Close the upper end of an upright optical housing on a laser marker, where the fibre's hose comes in. The housing is a hollow profile, 90 x 100 mm outside, with M4 threads in its end on 76 x 86 mm. The fibre carries an optical isolator 34 mm in diameter that can't be removed and must pass through from above after this part is fitted. The hose is then held by a split flange, 64 x 64 mm, with four M4 screws on 50 x 50 mm; all patterns share one centre. The hose tugs lightly as the housing travels 400 mm up and down, and workshop dust has to stay out. Thirty are needed each year.

The isolator sets the opening: 44 mm leaves 5 mm all round a 34 mm body that is being guided in by hand on a stiff fibre. The split flange covers that hole afterwards.

The lid is a 10 mm plate of 6061-T6, milled and anodised. That thickness gives the flange's M4 screws full threads, and they can go right through. Four counterbored holes on 76 x 86 mm hold the lid to the housing. Their heads are sunk 4.5 mm, so they lie below the face, and the bores stay more than 8 mm clear of the flange's corners. The flange can thus be opened without loosening the lid.

The outline is 92 x 102 mm with 6 mm corners. It stands 1 mm proud of the housing on each side, which hides small errors between the profile and its threads.

The model, in build123d:

```python
"""Housing top."""

from build123d import *

CLEAR = {3: 3.4, 4: 4.5, 5: 5.5, 6: 6.6, 8: 9}
HEAD_BORE, HEAD_SINK = {4: 7.6, 5: 9.5, 6: 11}, {4: 4.5, 5: 5.5, 6: 6.5}
FIBRE_PORT = 44
FITTING_SCREWS = 50
HOUSING_W = 90
HOUSING_D = 100
HOUSING_R = 6
HOUSING_SCREWS = (76, 86)
LID_T = 10
UP = (0, 0, 1)
DOWN = (0, 0, -1)
LOW, CUT = (Align.CENTER, Align.CENTER, Align.MIN), Mode.SUBTRACT


def facing(point, way):
    return Plane(origin=point, z_dir=way).location


def corners(a, b):
    return [(i * a / 2, j * b / 2) for i in (-1, 1) for j in (-1, 1)]


def bosses(points, way, d, length, mode=Mode.ADD):
    with Locations(*[facing(p, way) for p in points]):
        Cylinder(d / 2, length, align=LOW, mode=mode)


def holes(points, way, d, depth):
    bosses(points, way, d, depth, CUT)


def counterbored(points, way, screw, sink, depth):
    holes(points, way, CLEAR[screw], depth)
    holes(points, way, HEAD_BORE[screw], sink)


def outline(plane, points, radius=0):
    turning = sum(a[0] * b[1] - a[1] * b[0] for a, b in zip(points, points[1:] + points[:1]))
    with BuildSketch(plane) as sketch:
        Polygon(*(points if turning > 0 else points[::-1]), align=None)
        if radius:
            fillet(sketch.vertices(), radius)
    return sketch.sketch


def mirrored(half):
    return half + [(-a, b) for a, b in reversed(half)]


def panel(plane, w, h, radius=0, at=(0, 0)):
    return outline(plane, [(at[0] + a, at[1] + b) for a, b in mirrored([(w / 2, -h / 2), (w / 2, h / 2)])], radius)


with BuildPart() as lid:
    extrude(panel(Plane.XY, HOUSING_W + 2, HOUSING_D + 2, HOUSING_R), LID_T)
    counterbored([(*p, LID_T) for p in corners(*HOUSING_SCREWS)], DOWN, 4, HEAD_SINK[4], LID_T)
    holes([(0, 0, 0)], UP, FIBRE_PORT, LID_T)
    holes([(*p, 0) for p in corners(FITTING_SCREWS, FITTING_SCREWS)], UP, 4, LID_T)

result = lid.part
```
